Dust and room air must not leak in under the lid of a vacuum filter. The lid comes off often, and the seal should neither fall out nor shift.

Lid and rim are flat, painted steel plates of the same outline: 150 mm in diameter, with four ears rounded to a 9 mm radius. M6 screws pass through the ears on a radius of 86 mm from the filter's axis. The rim's opening is 134 mm, and a cartridge 112 mm in diameter is lifted out through it. With the screws tight, the plates stand 1.7 mm apart. Inside there is up to 45 kPa of vacuum, which draws the lid down. The air is at 5 to 40 °C and carries wood dust and a trace of oil. 60 filters a year.

A flat sheet seal suits two flat plates. It is NBR, which stands a trace of oil, and it is laser-cut, since 60 a year need no die.

The sheet is 2 mm thick. Squeezed to the 1.7 mm between the plates it gives way by 15%, enough to follow the paint and slight waves in the steel.

The ring runs from 134 to 150 mm in diameter, 8 mm wide, and leaves the cartridge 11 mm of room all round. The vacuum helps it: 45 kPa on the 134 mm opening presses the lid down with 635 N.

Four ears match those of the plates and have 6.6 mm holes for the screws. While the screws are in, they fix the seal's place, so the narrow ring can't creep inward, and they keep the plates parallel under the screw heads. The screws lie outside the ring and need no seals of their own.

With the lid off, the screws no longer hold the seal: loose, it could stick to the lid and drop, or be pushed aside with the cartridge. So its four ears are glued to the rim when it is fitted, with a thin film of contact adhesive that stays clear of the screw holes and of the ring. To change a worn seal, the ears are peeled off and the old glue is cleaned from the rim.

The model, in build123d:

```python
"""Filter gasket."""

import math
from build123d import *

def circle_of(radius, count, first=0):
    """Places spaced evenly on a circle."""
    return [(radius * math.cos(a), radius * math.sin(a)) for a in (math.radians(first + 360 * k / count) for k in range(count))]


FILTER_D = 150
FILTER_GASKET_T = 2
FILTER_EARS = circle_of(86, 4, 45)


def eared_disc():
    with BuildSketch() as sketch:
        Circle(FILTER_D / 2)
        with PolarLocations(76, 4, 45):
            SlotCenterToCenter(20, 18)
    return sketch.sketch


with BuildPart() as part:
    extrude(eared_disc(), FILTER_GASKET_T)  # the ears are glued to the rim, the ring lies dry
    Hole(FILTER_D / 2 - 8)
    with Locations(*FILTER_EARS):
        Hole(3.3)

result = part.part
```
